- Carries waste heat from a mower's sealed blade motor into the air that the spinning disc stirs.
- Datum: the motor's axis and the flat underside of the blade guard, which the part lies against.
- Guard: flat out to 49 mm radius, then curving down.
- Heat arrives through three metal sleeves, 7 mm outside and 4.3 mm bore, level with the guard's underside, on a 34 mm circle. The motor's M4 screws pass through them from below and clamp the stack. Their heads are 7.6 mm across and 2.2 mm high.
- A rotating hub of 16 mm diameter stands in the middle and ends 1.7 mm below the guard; the motor's 10 mm shaft goes on up from it. Its 32 mm flange starts 6.2 mm below the guard.
- Heat: about 7 W.
- Wet, acidic clippings and water. 40,000 a year.

The heat arrives at three small spots and must spread over a wide face, so conductivity decides. In 2 mm aluminium the spread from the sleeves to the edge costs about 4 K at 7 W. Steel would cost roughly three times as much.

A flat disc is enough. It is 90 mm across, which keeps it on the guard's flat. Its open face is about 6,000 mm². With some 50 W/m²K in the disc's draught that means a rise of about 23 K, an estimate to be tested.

The 19 mm hole clears the turning hub by 1.5 mm. At 2 mm thick the plate leaves 4.2 mm above the hub's flange. The screws' heads reach over the flange and leave only 2 mm there. Three 4.3 mm holes match the sleeves, so the motor's screws press plate and sleeves together metal to metal.

One stroke of a compound die blanks and pierces it. It is then anodised against the clippings.

The model, in build123d:

```python
"""Motor plate. Takes the motor's heat, through three sleeves, into the draught of the disc.
z = 0 is the open lower face; the upper face, z = 2, lies against the guard."""

import math
from build123d import *

MOTOR_PCD = 34


def circle(d, count, start=0, centre=(0, 0)):
    return [(centre[0] + d / 2 * math.cos(a), centre[1] + d / 2 * math.sin(a)) for a in (math.radians(start + 360 * k / count) for k in range(count))]


SLEEVE, MOTOR_PLATE = (4.3, 7, 7), (19, 90, 2)  # bore, outside, height
MOTOR_SCREWS = circle(MOTOR_PCD, 3, 60)

bore, outside, thickness = MOTOR_PLATE
with BuildPart() as part:
    with BuildSketch():
        Circle(outside / 2)
        Circle(bore / 2, mode=Mode.SUBTRACT)
        with Locations(*MOTOR_SCREWS):
            Circle(SLEEVE[0] / 2, mode=Mode.SUBTRACT)
    extrude(amount=thickness)

result = part.part
```
